The whole arm of a wafer robot hangs from its shoulder hub by this part, which also closes the lower link; it must let a fitter level the arm from above, against 3.4 N m of tilt, and then bear up to 16 N m while the lift accelerates, with 2 N m of drive torque; 200 are needed a year. The datum is the link's upper rim, 85 mm wide with a round end about the shoulder axis and M2 threads at (-39.5, 0), (0, ±39.5) and (57, ±39.5) mm; level with it lies the hub's 30 mm face, with a 7.9 mm pilot 1.5 mm high and three M2.5 threads at radius 10.6 (74°, 180°, 286°). Toward the elbow it meets a cover 6 mm thick, whose lower 4 mm reach back to x = 93.1 and whose top starts at x = 95.1, and the upper arm passes 7.5 mm over the datum.

Levelling shapes the middle of this lid. Three M2.5 screws pull it to the hub, and six M3 threads take set screws that push it off. At 16 N m the rear M2.5 screw bears up to 850 N. The pushing points span about 17 mm along the arm, so 10° of one screw tips the arm by some 0.35 mm at a reach of 443 mm.

It is milled from aluminium plate, 6 mm thick to lie flush with the cover. That gives the M3 threads twelve turns. The upper arm clears it by only 1.5 mm, so all pulling and rim screws are countersunk.

At the seam the lid's top 2 mm reach 2 mm further than the rest and lie over the cover's step. No straight gap then opens into the belt room.  A recess 8 mm wide and 2 mm deep takes the hub's pilot with 0.5 mm to spare, so the pilot never carries the lid.

The model, in FreeCAD:

```python
"""Lower lid."""

import math
import FreeCAD as App
import Part
from FreeCAD import Vector

LEAD = 0.4
CLEAR = {2: 2.4, 2.5: 2.9}  # ISO 273 medium
HUB_PILOT = (4, 1.5)
LOWER_LID_T = 6
LOWER_R = 42.5
SEAM_X = 95
LAP = 2
EDGE = 0.25
LOWER_SCREW_R, LOWER_SCREW_XS = 39.5, (0, 57)
HUB_SCREW_R, HUB_SCREW_ANGLES = 10.6, (74, 180, 286)
JACK_SCREWS = ((12.6, 49), (10.2, 102.5), (10.6, 150))  # radius and angle, to both sides
UP, DOWN = Vector(0, 0, 1), Vector(0, 0, -1)


def polar(r, angle):
    return r * math.cos(math.radians(angle)), r * math.sin(math.radians(angle))


def both_sides(x, y):
    return [(x, y), (x, -y)]


def bored(d, head, depth, place, direction):
    """Bore with a 45 degree countersink at its mouth."""
    sink = Part.makeCone(head / 2, d / 2, (head - d) / 2, place, direction)
    return Part.makeCylinder(d / 2, depth, place, direction).fuse(sink)


def countersunk(m, points):
    return [bored(CLEAR[m], 2.24 * m, LOWER_LID_T, Vector(x, y, LOWER_LID_T), DOWN) for x, y in points]  # ISO 10642


def tapped(m, points):
    return [Part.makeCylinder(m / 2, LOWER_LID_T, Vector(x, y, 0)) for x, y in points]


HUB_SCREWS = [polar(HUB_SCREW_R, a) for a in HUB_SCREW_ANGLES]
LOWER_SCREWS = [(-LOWER_SCREW_R, 0)] + [p for x in LOWER_SCREW_XS for p in both_sides(x, LOWER_SCREW_R)]


def lower_outline():
    """Outline of the lid up to the seam."""
    a, b = Vector(0, LOWER_R, 0), Vector(0, -LOWER_R, 0)
    c, d = Vector(SEAM_X, -LOWER_R, 0), Vector(SEAM_X, LOWER_R, 0)
    return Part.Face(Part.Wire([
        Part.Arc(a, Vector(-LOWER_R, 0, 0), b).toShape(),
        Part.LineSegment(b, c).toShape(),
        Part.LineSegment(c, d).toShape(),
        Part.LineSegment(d, a).toShape()]))


LOWER_LID_HOLES = {
    "rim": countersunk(2, LOWER_SCREWS),
    "hub": countersunk(2.5, HUB_SCREWS),
    "levelling": tapped(3, [polar(r, s * a) for r, a in JACK_SCREWS for s in (-1, 1)]),
    "pilot": [bored(2 * HUB_PILOT[0], 2 * HUB_PILOT[0] + 2 * LEAD, HUB_PILOT[1] + 0.5, Vector(0, 0, 0), UP)]}

lid = lower_outline().extrude(Vector(0, 0, LOWER_LID_T))

# Lapped seam between the two lids
step = LOWER_LID_T - LAP
lid = lid.cut(Part.makeBox(LAP + 1, 2 * LOWER_R + 2, step + 1, Vector(SEAM_X - LAP, -LOWER_R - 1, -1)))

lid = lid.makeChamfer(EDGE, [e for e in lid.Edges if e.CenterOfMass.z > LOWER_LID_T - 0.01])

for pattern in LOWER_LID_HOLES.values():
    lid = lid.cut(pattern)

result = lid.removeSplitter()
Part.show(result)
```
